Background: a micro servo steps its motor down through several idlers. This is the second, and it shares the output's axis while turning faster than the output.

All heights are from its underside.

- Runs loose on a 1.0 steel axle, between a collar at -0.07 and the output gear at 3.33. Leave 0.07 float at each end.
- Input, at 6.0 centres: nylon pinion, 10 teeth, module 0.25, 25°, shift +0.3, teeth up to 1.06. Ratio 38:10.
- Output, on the same side at 6.0 centres: glass-filled nylon wheel, 38 teeth, module 0.25, shift -0.45, from 1.18 to 3.08. Ratio 38:10.
- The first idler's wheel passes 0.38 below.
- Housing radius 5.1.
- Torque at stall 12 mN·m; 8.4 N on the upper teeth. About 1,400 rpm at full speed.
- 300,000 a year.

Both neighbours are nylons, so acetal is the natural partner: it slides well against them and on the steel axle. I estimate 35 MPa at the pinion's roots at stall, before the notch effect, against about 65 for acetal. Injection moulding gives wheel and pinion in one piece, aligned by the cavity.

The wheel's face is only 0.8 mm, because the input force is small: 12 / 4.75 = 2.5 N. Its 9.85 mm diameter leaves 0.17 mm to the housing. The pinion continues to 3.20 mm, 0.12 mm past the driven wheel's upper face.

A thrust ring, 1.9 mm across, ends at 3.26 mm and keeps the tooth ends off the output gear, which turns at a different speed. The bore is 1.03 mm, with a small lead-in for the axle. The gates lie in three dimples under the wheel, since only 0.38 mm separates it from the next one.

CAD program (FreeCAD, mm):

```python
"""Gear B."""

import math
import FreeCAD as App
import Part
from FreeCAD import Vector

STAGE_2 = (0.25, 10, 38, 0.3, (0.95, 0.85), (1.0, 0.85))
STAGE_3 = (0.25, 10, 38, 0.45, (0.9, 0.85), (1.0, 0.75))
PRESSURE_ANGLE, BACKLASH = 25, 0.1  # each gear gives half the backlash, in modules
Z_DECK = 12.0
PAD_H = 0.26
FLOAT, SHAFT_FLOAT = 0.06, 0.07  # end float at each face, of the first idler and of this gear
WHEEL_GAP, OUT_GAP, RING_D, THRUST_H = 0.38, 0.25, 1.9, 0.06
A_FACE = 0.6
B_FACE = 0.8
C_FACE = 1.9
Z_A = Z_DECK + PAD_H + FLOAT
Z_B = Z_A + A_FACE + WHEEL_GAP
Z_C = Z_B + B_FACE + WHEEL_GAP
Z_OUT = Z_C + C_FACE + OUT_GAP
BEARING_PLAY = 0.03
GATE_RING_R = 2.6
DIMPLE_D = 1.1
DIMPLE_DEPTH = 0.2
PIN_CHAMFER = 0.1
AXLE_D = 1.0


def polar(radius, degrees):
    return Vector(radius * math.cos(math.radians(degrees)), radius * math.sin(math.radians(degrees)), 0)


def spur(module, teeth, shift, addendum, depth):
    """Involute teeth with full round roots that run smoothly into the flanks; one tooth points along +x."""
    alpha, pitch = math.radians(PRESSURE_ANGLE), 360 / teeth
    pitch_r = module * teeth / 2
    base_r, tip_r = pitch_r * math.cos(alpha), pitch_r + module * (shift + addendum)
    foot_r = max(base_r, pitch_r + module * (shift - depth))
    thickness = module * (math.pi / 2 + 2 * shift * math.tan(alpha) - BACKLASH / 2)

    def half_angle(radius):
        beta = math.acos(base_r / radius)
        return math.degrees(thickness / 2 / pitch_r + math.tan(alpha) - alpha - math.tan(beta) + beta)

    half_gap = math.radians(pitch / 2 - half_angle(foot_r))
    lean = half_gap + math.acos(base_r / foot_r)
    root_r = foot_r * (math.cos(half_gap) - math.sin(half_gap) * (1 - math.sin(lean)) / math.cos(lean))
    flank = [(r, half_angle(r)) for r in (foot_r, (foot_r + tip_r) / 2, tip_r)]
    edges = []
    for at in (n * pitch for n in range(teeth)):
        rise, fall = ([polar(r, at + side * half) for r, half in flank] for side in (-1, 1))
        gap = [fall[0], polar(root_r, at + pitch / 2), polar(foot_r, at + pitch - flank[0][1])]
        edges += [Part.Arc(*arc).toShape() for arc in (rise, [rise[2], polar(tip_r, at), fall[2]], fall[::-1], gap)]
    return Part.Face(Part.Wire(edges))


def pinion(stage):
    module, teeth, _, shift, heights, _ = stage
    return spur(module, teeth, shift, *heights)


def wheel(stage):
    module, _, teeth, shift, _, heights = stage
    return spur(module, teeth, -shift, *heights)


def gate_dimples(radius):
    """Three dimples in a wheel's underside, which keep the gates' pips off the next wheel."""
    return [
        Part.makeCone(DIMPLE_D / 2, DIMPLE_D / 2 - DIMPLE_DEPTH / 2, DIMPLE_DEPTH, polar(radius, angle))
        for angle in (0, 120, 240)
    ]


driven = STAGE_2
face = B_FACE
driving = STAGE_3
height = Z_OUT - SHAFT_FLOAT - Z_B
axle_d = AXLE_D

# A wheel of one stage under the pinion of the next, loose on its axle
bore_r = (axle_d + BEARING_PLAY) / 2
gear = wheel(driven).extrude(Vector(0, 0, face))
teeth = pinion(driving).translated(Vector(0, 0, face)).extrude(Vector(0, 0, height - THRUST_H - face))
gear = gear.fuse(teeth).removeSplitter()
gear = gear.fuse(Part.makeCylinder(RING_D / 2, height)).removeSplitter()
gear = gear.cut(Part.makeCylinder(bore_r, height))
gear = gear.cut(Part.makeCone(bore_r + PIN_CHAMFER, bore_r, PIN_CHAMFER))
for dimple in gate_dimples(GATE_RING_R):
    gear = gear.cut(dimple)

result = gear.removeSplitter()
Part.show(result)
```
